Inside the column of a slide stainer, this piece joins the lift's guide block, screw nut and arm. Datum: middle of the guide block's mounting face; x to the right, y forwards, z up.

- Guide block: size 12, 27 mm wide, M3 threads on a 20 mm square. Its right side is the reference.
- Nut: barrel 10.2 mm, axis at x = −18.5, y = 12. Its flange rests on top at z = 16 and has two M3 threads at 8 mm before and behind the axis.
- The arm's carrier bar, 14 mm wide, seats at y = 30, with M4 screws from the front at x = 0, z = ±10.
- A sensor flag seats at x = 20, with M3 screws at y = 24, z = ±4.
- Rubber stops meet it at z = ±16, x = 11, y = 12.
- Room: x from −40 to 21, y up to 37.

Worst load is a stall: 147 N vertical at y = 177, held by the nut. Speed 50 mm/s, some solvent vapour, 200 a year.

Seats on five sides have to agree with one another, so this is a solid block of 6061, milled in three set-ups and anodised black. It measures 50 × 30 × 32 mm without its lip.

The stall acts 165 mm ahead of the nut: 147 × 0.165 = 24 N m on the guide block. If the joint pivots on the block's edge, the two far M3 screws carry about 470 N each, which they can. They are counterbored from the front and lie flush beside the carrier bar.

A lip 2 mm high bears on the guide block's reference side, so the block sets the slider's angle, not the play in the screw holes.

The nut's bore is 10.3 mm and runs right through, with a lead-in on top. Two 3.4 mm holes beside it let long screws reach the flange's threads from below. Carrier bar and flag get blind threads, M4 in the front and M3 in the right side.

CAD program (OpenSCAD, mm):

```openscad
/*
Slider.

Seen from the front, x runs to the right, y back (the brief's y runs forwards) and z up.
The brief's datum, the middle of the guide block's mounting face, is at (0, 325, 435) here.
*/

$fn = 96;
eps = 0.01;

SIDES = [-1, 1];
PITCH = [[3, 0.5], [4, 0.7]];  // ISO coarse threads
CLEAR = 3.4;  // ISO 273 clearance hole for M3
SINK = [6, 3];  // counterbore for M3 cap screws: diameter, depth
BLIND = 7;  // depth of blind M3 threads
STUD_THREAD = 7.5;  // M4 for short studs and screws
LEAD_IN = 0.5;
SEAT_Y = 310;
X_BLOCK = [50, 42, 28];
SCREW_X = -18.5;
SCREW_Y = 313;
NUT = [10.2, 10];
NUT_PCD = 16;
Z_BLOCK = [45.4, 27, 13];
Z_BLOCK_BOLTS = 20;
SLIDER_X = [-30, 20];
SLIDER_Y = [295, SEAT_Y + X_BLOCK[2] - Z_BLOCK[2]];
SLIDER_Z = [419, 451];
SLIDER_MID = (SLIDER_Z[0] + SLIDER_Z[1]) / 2;
SLIDER_LIP = 2;

module block(xs, ys, zs) {
    translate([xs[0], ys[0], zs[0]])
        cube([xs[1] - xs[0], ys[1] - ys[0], zs[1] - zs[0]]);
}

// A hole that runs down from the origin.
module bore(d, deep) {
    translate([0, 0, -deep])
        cylinder(d = d, h = deep + eps);
}

// Threads to that depth, in holes drilled three pitches further.
module blind_thread(m, deep) {
    pitch = lookup(m, PITCH);
    bore(m, deep);
    bore(m - pitch, deep + 3 * pitch);
}

module counterbore(deep) {
    bore(CLEAR, deep);
    bore(SINK[0], SINK[1]);
}

// A fitting bore with its lead-in.
module seat(d, deep) {
    bore(d, deep);
    translate([0, 0, -LEAD_IN])
        cylinder(r1 = d / 2, r2 = d / 2 + LEAD_IN + eps, h = LEAD_IN + eps);
}

difference() {
    union() {
        block(SLIDER_X, SLIDER_Y, SLIDER_Z);
        block([Z_BLOCK[1] / 2, SLIDER_X[1]], [SLIDER_Y[0], SLIDER_Y[1] + SLIDER_LIP], SLIDER_Z);
    }

    // nut and its screws
    translate([SCREW_X, SCREW_Y, SLIDER_Z[1]]) {
        seat(NUT[0] + 0.1, SLIDER_Z[1] - SLIDER_Z[0] + eps);
        for (s = SIDES)
            translate([0, s * NUT_PCD / 2, 0])
                bore(CLEAR, SLIDER_Z[1] - SLIDER_Z[0] + eps);
    }

    // Z block screws
    for (a = SIDES, b = SIDES)
        translate([a * Z_BLOCK_BOLTS / 2, SLIDER_Y[0], SLIDER_MID + b * Z_BLOCK_BOLTS / 2])
            rotate([90, 0, 0])
                counterbore(SLIDER_Y[1] - SLIDER_Y[0] + eps);

    // tongue screws
    for (s = SIDES)
        translate([0, SLIDER_Y[0], SLIDER_MID + s * 10])
            rotate([90, 0, 0])
                blind_thread(4, STUD_THREAD);

    // Z flag screws
    for (s = SIDES)
        translate([SLIDER_X[1], SLIDER_Y[0] + 6, SLIDER_MID + s * 4])
            rotate([0, 90, 0])
                blind_thread(3, BLIND);
}
```
